To wash the filter, an owner opens a robot vacuum's dirt bin by hand. This small latch keeps its ABS filter frame on the bin. Datum: the bin's top face at its rear rim; y rearward, z up, mm.
- On the bin: a ridge 36 wide and 0.9 high, y −4 to 0, and a nail recess 30 wide, y −15 to −7.
- On the frame: a flat top, y 0 to 14.7, level with the bin's at y 0 and falling 0.6° rearward, between two walls 37 apart, to which the latch is fixed for good.
- A closed lid lies at z 3.2.
- A fingernail must free it with 15 N or less, weekly, for years.
- It should be easy to spot.

One sprung tongue is enough, with no pivot or separate spring. It is 36 mm wide and 1.4 mm thick, and its top lies at z 2.4, 0.8 mm under the lid.

A pad, 32 x 3.5 mm, near the rear end is welded to the frame. ABS welds to ABS, and a teal colour marks the latch. From the pad the tongue runs forward over the ridge, where a hook 0.9 mm deep drops in front of it. The free end reaches 5 mm further, over the nail recess.

To pass the ridge the hook rises 0.8 mm. With 14.3 mm from pad to hook and 19.3 mm to the free end, that takes about 10 N at the nail. The root then sees 6 x 10 x 19.3 / (36 x 1.4²) = 16 MPa, low enough for repeated use only if its corner is rounded. Lifting stretches the corner between the pad's front edge and the tongue's underside. A sharp corner there about doubles the stress, to some 33 MPa, too near ABS's yield of about 40 MPa for years of use. So it has a radius of 0.5 mm, which holds the stress to about 1.5 times, some 25 MPa: low enough for some 50 lifts a year.

The hook's sloping front face rides up over the ridge as the frame is closed. The latch is injection moulded in a simple two-plate mould.

The model, in FreeCAD:

```python
"""Bin latch. A fingernail under its free end lifts the hook over the bin's ridge. The brief's datum lies at y 78, z 77.3 here."""

import math
import FreeCAD as App
import Part
from FreeCAD import Vector

BIN_Y = (7.6, 78)
BIN_TOP = 77.3
FRAME_BACK = 94
LATCH_W = 36

RIDGE = 0.9
RIDGE_L = 4
LATCH_Z = BIN_TOP + RIDGE + 0.1
ROOT_R = 0.5  # inside radius at the pad's front edge, where lifting stretches the tongue

low, hook, root = LATCH_Z, BIN_Y[1] - RIDGE_L - 0.1, FRAME_BACK - 4 - 3.5 / 2

tongue = Part.makeBox(LATCH_W, FRAME_BACK - 1 - (hook - 5), 1.4, Vector(-LATCH_W / 2, hook - 5, low))
corners = [e for e in tongue.Edges if e.BoundBox.ZLength > 1]
tongue = tongue.makeFillet(2.5, corners)

pad = Part.makeBox(LATCH_W - 4, 3.5, low - (BIN_TOP - 0.12), Vector(2 - LATCH_W / 2, root, BIN_TOP - 0.12))

# rounds the tongue's root
x = 2 - LATCH_W / 2
start = Vector(x, root, low - ROOT_R)
middle = Vector(x, root - ROOT_R + ROOT_R * math.sqrt(0.5), low - ROOT_R + ROOT_R * math.sqrt(0.5))
end = Vector(x, root - ROOT_R, low)
arc = Part.Arc(start, middle, end).toShape()
sides = Part.makePolygon([
    end,
    Vector(x, root - ROOT_R, low + 1),
    Vector(x, root + 1, low + 1),
    Vector(x, root + 1, low - ROOT_R),
    start,
])
rounding = Part.Face(Part.Wire([arc] + sides.Edges)).extrude(Vector(LATCH_W - 4, 0, 0))

x = 3 - LATCH_W / 2
profile = Part.makePolygon([
    Vector(x, hook, low),
    Vector(x, hook, low - RIDGE),
    Vector(x, hook - 0.5, low - RIDGE),
    Vector(x, hook - 1.8, low),
    Vector(x, hook, low),
])
catch = Part.Face(profile).extrude(Vector(LATCH_W - 6, 0, 0))

latch = tongue.multiFuse([pad, rounding, catch]).removeSplitter()

result = latch
Part.show(result)
```
